One shaft a year runs across the wrist of a rover's arm, turning with the hand through ±90° and bearing the knocks that the hand gets. Measured from the wrist's middle, a hub of 8 mm bore is locked to it out to 22 mm each way, bearings of 8 mm bore follow out to 51 mm, and bronze bushes of 8 mm bore in the forearm's walls lie from 51 to 59 mm; at the left end a cap with an M8 thread, 9.5 mm deep, starts at 64.7 mm and carries an angle sensor's magnet, and the shaft must also hold the side play against the bushes' outer ends. Each of two belts pulls with about 320 N at 41.5 mm from the middle, and the hand and its load weigh 67 N.

The bores fix the diameter at 8 mm, so strength has to come from the steel. The belt's 320 N acts 13.5 mm inside the bush's middle, 4.3 N m; the hand adds 1.8 N m at right angles. Together that is 4.7 N m, or about 95 MPa. Mild steel would carry this, but 42CrMo4 keeps a much larger reserve for knocks on the fingers.

The middle 118 mm is ground to 7.96 mm, so the shaft slides through hub, bearings and bushes from one side. A threaded end goes first, so the bar is ground to 7.96 mm from end to end before it is threaded: crests left at the bar's full 8 mm could jam in a bearing. Beyond the bushes both ends have an M8 thread, and nuts with washers there set the side play without a shoulder that would block assembly.

The left end stops at 70 mm, 5.3 mm inside the cap and short of its floor. The right end runs to 84 mm, with room for a washer, a thin nut and a lock nut. Bright bar needs only grinding and threading.

The part in CadQuery (millimetres):

```python
"""Wrist shaft."""

import cadquery as cq

LEAD_IN = 0.5  # chamfer on shaft ends and seats
RUN = 0.04  # off a shaft that runs or slides
FORE_Y = 56
WRIST_SHAFT_D = 8
WRIST_SHAFT_Y = (-84, 70)
WRIST_SHAFT_PLAIN = FORE_Y + 3


def shaft_outline(start, *steps, lead=LEAD_IN):
    """(radius, z) along steps of (diameter, end), with a chamfer at each end."""
    outline, z = [], start
    for d, end in steps:
        outline += [(d / 2, z), (d / 2, end)]
        z = end
    (first, _), (last, _) = outline[0], outline[-1]
    return [(first - lead, start), (first, start + lead), *outline[1:-1], (last, z - lead), (last - lead, z)]


def shaft(start, *steps, lead=LEAD_IN):
    outline = [(0, start), *shaft_outline(start, *steps, lead=lead), (0, steps[-1][1])]
    return cq.Workplane("XZ").polyline(outline).close().revolve(360, (0, 0), (0, 1))


result = shaft(
    WRIST_SHAFT_Y[0], (8, -WRIST_SHAFT_PLAIN), (WRIST_SHAFT_D - RUN, WRIST_SHAFT_PLAIN), (8, WRIST_SHAFT_Y[1])
)
```
